Top plate of a robot's cabinet; 2,000 a year. Origin: robot axis at the plate's underside, y back, mm.

- Columns, M5: (±166,-35), (±166,100).
- Hinge rod, 8: (-166,-161). Door motor above, pilot 9.97, at (-163.13,-144.75); M3 at ±10, +20 and +31 from it. Gear teeth load rod and motor with up to 380 N.
- Latch bolt, 6: (105,-138), M3 at ±17. Switch, 5: (105,-151). Door stop below, M4: (-140,-150), (-140,-125).
- Console, M4: (±140,-62), (±140,128).
- Boards, M3: 130 × 70 about (-55,-40), 110 × 60 about (50,60), 92 apart about (-65,125).
- Front shell, 4.2 tapping screws: (±124,-165), 23 up. Back plate, M4: (±60,178), 16 up.
- Camera, M3 45 apart about (0,-181.5), 33.8 up, looking 30° down.
- Leads: 20 holes at (163,-72), (±163,20); 32 at (-160,62).

Keep mass low up here.

This plate is high on a robot that mustn't tip, so it is 3 mm aluminium, about a third of steel's weight. 5052-H32 bends cold; I give it 4 mm inner radii.

One laser-cut blank, 360 mm wide, carries all the holes. Four bends reach the upright faces: two front flanges 32 mm wide for the shell, a 160 mm flange at the back, and between the front ones a 70 mm tab for the camera. The tab is bent by only 60°, which sets the camera 30° down without a bracket. An open notch lets its plug through.

Rod and motor must keep their distance, or the gears jam or rattle. Their holes, 8.1 and 10 mm, are reamed in one jig, so the 380 N between them stays within the plate. A narrow nose carries the rod's hole out to the front left corner.

Board standoffs and the back's nuts are pressed in, since nobody can hold a nut there later.

CAD program (CadQuery, mm):

```python
"""Head plate. Of aluminium, which keeps the centre of mass low. Between its front flanges a tab leans forward and carries the camera."""

import math
import cadquery as cq

CLEAR = {3: 3.4, 4: 4.5, 5: 5.5, 6: 6.6}
CLINCH_HOLE, STANDOFF_HOLE = 5.4, 4.2  # for M4 clinch nuts and M3 clinch standoffs
TRUNK_AT, TRUNK_D = (-180, 62), 32  # where the main cables start, lower in the robot; this plate takes over only their y and the size of their hole
DOOR_PITCH = (130, 70)
CONSOLE_POSTS = [(s * x, y, length) for x, y, length in ((140, -62, 80), (140, 128, 120)) for s in (-1, 1)]  # x, y, length of the standoff
FRAME_T, ALLOY_BEND_R = 3, 4
HEAD_Z = 826
UPRIGHT_X = 166
UPRIGHT_Y = (-35, 100)
UPRIGHTS = [(s * UPRIGHT_X, y) for y in UPRIGHT_Y for s in (-1, 1)]
BROW_SCREWS = [(x, -165, 849) for x in (-124, 124)]
FLANGE_H = 25
BACK_Y = 178
BACK_W = 180
BACK_SCREWS = [(x, z) for z in (342, 842) for x in (-60, 60)]
CAMERA_PITCH = 45
CAMERA_TILT = 30
CAMERA_UP = 39
CAMERA_TAB = (70, 48)
CAMERA_PLUG = (18, 10)
LEAD_D = 20
SHELF_LEADS_AT = (163, -72)
SIDE_LEADS_AT = [(-163, 20), (163, 20)]
HEAD_TRUNK_AT = (-160, TRUNK_AT[1])
HEAD_COMPUTER_AT, HEAD_COMPUTER_PITCH, DOOR_BOARD_AT = (50, 60), (110, 60), (-55, -40)
ROUTER_AT = (-65, 125)
ROUTER_PITCH = 92
HINGE = (-166, -161)
ROD_D = 8
ARM_T = 8
LEAF_STOP_X = -140
LEAF_STOP_SCREW_Y = (-150, -125)
NOSE_R = 8  # round the rod
MODULE = 1
GEAR_TEETH = 15
PINION_TEETH = 18
MOTOR_ANGLE = 80
MOTOR_REACH = MODULE * (GEAR_TEETH + PINION_TEETH) / 2
MOTOR_AT = (HINGE[0] + MOTOR_REACH * math.cos(math.radians(MOTOR_ANGLE)), HINGE[1] + MOTOR_REACH * math.sin(math.radians(MOTOR_ANGLE)))
MOTOR_HOLES = [(x, y) for x in (-10, 10) for y in (20, 31)]
ROD_BORE = ROD_D + 0.1
MOTOR_SEAT = 10
LATCH_AT = (105, -138)
LATCH_PITCH = 34
BOLT_D = 6
SHUT_AT = (LATCH_AT[0], -151)
SHUT_HOLE = 5.1
UP = (0, 0, 1)
FRONT = (0, -1, 0)
BACK = (0, 1, 0)


def grid(pitch, at=(0, 0)):
    return [(at[0] + sx * pitch[0] / 2, at[1] + sy * pitch[1] / 2) for sy in (-1, 1) for sx in (-1, 1)]


def flange(at, out, width, height, thickness, radius=None, angle=90):
    """A flange bent up from a plate's edge, to a radius of one thickness if none is given. at: where the middle of its outer face would meet the plate's underside."""
    t, r = thickness, radius or thickness
    a = math.radians(angle)
    back = (r + t) * math.tan(a / 2)
    on_leg = lambda along, inward: (along * math.cos(a) - inward * math.sin(a), along * math.sin(a) + inward * math.cos(a))
    mid_bend = lambda radius: (-back + radius * math.sin(a / 2), r + t - radius * math.cos(a / 2))
    return (
        cq.Workplane(cq.Plane(at, xDir=out, normal=cq.Vector(out).cross(cq.Vector(UP))))
        .moveTo(-back, 0)
        .threePointArc(mid_bend(r + t), on_leg(back, 0))
        .lineTo(*on_leg(height, 0))
        .lineTo(*on_leg(height, t))
        .lineTo(*on_leg(back, t))
        .threePointArc(mid_bend(r), (-back, t))
        .close()
        .extrude(width / 2, both=True)
    )


MOTOR_SCREWS = [(MOTOR_AT[0] + x, MOTOR_AT[1] + y) for x, y in MOTOR_HOLES]
LATCH_SCREWS = [(LATCH_AT[0] + s * LATCH_PITCH / 2, LATCH_AT[1]) for s in (-1, 1)]
LEAF_STOP_SCREWS = [(LEAF_STOP_X, y) for y in LEAF_STOP_SCREW_Y]
NOSE = [(-180, HINGE[1] + 12), (HINGE[0] - 5.5, HINGE[1] - NOSE_R)]  # the plate's corners beside the rod
DOOR_GEAR_HOLES = [(CLEAR[3], MOTOR_SCREWS + LATCH_SCREWS), (CLEAR[4], LEAF_STOP_SCREWS), (ROD_BORE, [HINGE]), (MOTOR_SEAT, [MOTOR_AT]), (BOLT_D + 0.4, [LATCH_AT]), (SHUT_HOLE, [SHUT_AT])]
ROUTER_POSTS = [(ROUTER_AT[0] + s * ROUTER_PITCH / 2, ROUTER_AT[1]) for s in (-1, 1)]
HEAD_POSTS = grid(DOOR_PITCH, DOOR_BOARD_AT) + grid(HEAD_COMPUTER_PITCH, HEAD_COMPUTER_AT) + ROUTER_POSTS
CAMERA_SCREWS = [(s * CAMERA_PITCH / 2, 0) for s in (-1, 1)]
HEAD_BEND = ALLOY_BEND_R + FRAME_T
CAMERA_TAB_Y = BROW_SCREWS[0][1] + HEAD_BEND * (1 - math.tan(math.radians(45 - CAMERA_TILT / 2)))
ON_CAMERA_TAB = cq.Location((0, CAMERA_TAB_Y, 0), (90 + CAMERA_TILT, 0, 0)) * cq.Location((0, CAMERA_UP, 0))  # in the head plate's own frame

front, (tab_w, tab_l) = BROW_SCREWS[0][1], CAMERA_TAB
x, ear, edge, back = -NOSE[0][0], LEAF_STOP_X + ARM_T / 2, front + HEAD_BEND, BACK_Y - HEAD_BEND
part = (
    cq.Workplane("XY")
    .polyline([*NOSE, (ear, NOSE[1][1]), (ear, edge), (x, edge), (x, back), (-x, back)])
    .close()
    .extrude(FRAME_T)
    .edges("|Z and >Y")
    .fillet(45)
    .edges("|Z")
    .filter(lambda e: e.Center().y < 0 and abs(e.Center().x) > -HINGE[0])
    .fillet(NOSE_R)
)
holes = [(CLEAR[5], UPRIGHTS), (CLEAR[4], [p[:2] for p in CONSOLE_POSTS]), (STANDOFF_HOLE, HEAD_POSTS), (LEAD_D, [SHELF_LEADS_AT, *SIDE_LEADS_AT]), (TRUNK_D, [HEAD_TRUNK_AT])]
for d, places in DOOR_GEAR_HOLES + holes:
    part = part.faces(">Z").workplane(origin=(0, 0, 0)).pushPoints(places).hole(d)

for flange_x in (-116, 116):
    part = part.union(flange((flange_x, front, 0), FRONT, 32, FLANGE_H + 6, FRAME_T, ALLOY_BEND_R))
part = part.union(flange((0, BACK_Y, 0), BACK, BACK_W - 20, FLANGE_H, FRAME_T, ALLOY_BEND_R))
part = part.union(flange((0, CAMERA_TAB_Y, 0), FRONT, tab_w, tab_l, FRAME_T, ALLOY_BEND_R, 90 - CAMERA_TILT))

brow_holes = (
    cq.Workplane("XZ", origin=(0, front, 0))
    .pushPoints([(x, z - HEAD_Z) for x, y, z in BROW_SCREWS])
    .circle(CLEAR[4] / 2)
    .extrude(HEAD_BEND, both=True)
)
back_holes = (
    cq.Workplane("XZ", origin=(0, BACK_Y, 0))
    .pushPoints([(x, z - HEAD_Z) for x, z in BACK_SCREWS[2:]])
    .circle(CLINCH_HOLE / 2)
    .extrude(HEAD_BEND, both=True)
)
camera_holes = cq.Workplane(cq.Plane(ON_CAMERA_TAB)).pushPoints(CAMERA_SCREWS).circle(CLEAR[3] / 2).extrude(-FRAME_T)
camera_notch = (
    cq.Workplane(cq.Plane(ON_CAMERA_TAB))
    .center(0, CAMERA_PLUG[1] / 2)
    .placeSketch(cq.Sketch().rect(CAMERA_PLUG[0], 2 * CAMERA_PLUG[1]).vertices().fillet(2))
    .extrude(-FRAME_T)
)  # an open notch for the USB plug

result = part.cut(brow_holes).cut(back_holes).cut(camera_holes).cut(camera_notch)
```
